- Drives a roller spindle from a hand crank by a toothed belt. Each fixture has two spindles, each with its own belt.
- Belt: MXL, 4.8 mm wide, from a 20-tooth pinion. The spindle makes two turns for three of the crank.
- Datum: the collar face that the pulley rests on. A washer and nut clamp it 12 mm further back.
- Belt tracks: 0.5 to 5.3 mm from the datum on the right spindle, 6.7 to 11.5 mm on the left.
- Spindle: 6 mm diameter, with a flat 0.5 mm deep from 1 to 10.2 mm.
- Torque: 110 N mm.
- Workpieces pass 11.2 mm from the spindle axis, so pulley and belt, whose back is 0.65 mm thick, stay inside that.
- 1,200 a year; one part for both sides would halve the variants.

The ratio asks for 20 × 3/2 = 30 teeth. That makes the outside 18.9 mm, and with the belt's back it reaches 10.1 mm from the axis, inside the 11.2 mm limit.

The two belt tracks mirror each other within the 12 mm length. I put 6 mm of teeth at one end and a 13 mm hub at the other. Turned round, the same part serves the other spindle.

An M3 set screw in the hub, 9 mm from the toothed end, lands on the spindle's flat either way round. The hub gives it 3.5 mm of thread without breaking into a tooth.

Standard toothed aluminium bar avoids cutting teeth. The bar is sawn, the hub turned below the tooth roots, the bore reamed to 6.03 mm and the piece anodised.

CAD program (CadQuery, mm):

```python
"""Spindle pulley."""

from math import hypot, pi, radians, tan
import cadquery as cq

SLIP = 0.03
SEAT_D = 6
PITCH = 2.032
PITCH_OFFSET = 0.254
GAP_W, GAP_DEPTH, GAP_FLANK, TIP_R = 0.84, 0.69, 20, 0.13  # the MXL groove
PULLEY_TEETH = 30
PULLEY_D = PULLEY_TEETH * PITCH / pi - 2 * PITCH_OFFSET
PULLEY_L, PULLEY_FACE, PULLEY_HUB_D, PULLEY_LOCK = 12, 6, 13, 9  # the left one is fitted hub first


def toothed_wheel(d, teeth, width):
    mouth = GAP_W / 2 + GAP_DEPTH * tan(radians(GAP_FLANK))
    groove = (
        cq.Workplane("XY")
        .polyline([(-GAP_DEPTH, -GAP_W / 2), (0, -mouth), (0, mouth), (-GAP_DEPTH, GAP_W / 2)])
        .close()
        .extrude(width)
        .val()
    )
    grooves = cq.Workplane("XY").polarArray(d / 2, 0, 360, teeth).eachpoint(lambda loc: groove.moved(loc))
    return (
        cq.Workplane("XY")
        .circle(d / 2)
        .extrude(width)
        .cut(grooves)
        .edges("|Z")
        .filter(lambda e: hypot(e.Center().x, e.Center().y) > d / 2 - 0.01)
        .fillet(TIP_R)
    )


hub = cq.Workplane("XY", origin=(0, 0, PULLEY_FACE)).circle(PULLEY_HUB_D / 2).extrude(PULLEY_L - PULLEY_FACE)
seat = cq.Workplane("XY").circle((SEAT_D + SLIP) / 2).extrude(PULLEY_L)
lock = cq.Workplane("YZ", origin=(0, 0, PULLEY_LOCK)).circle(3 / 2).extrude(-PULLEY_HUB_D)

result = toothed_wheel(PULLEY_D, PULLEY_TEETH, PULLEY_FACE).union(hub).cut(seat).cut(lock)
```
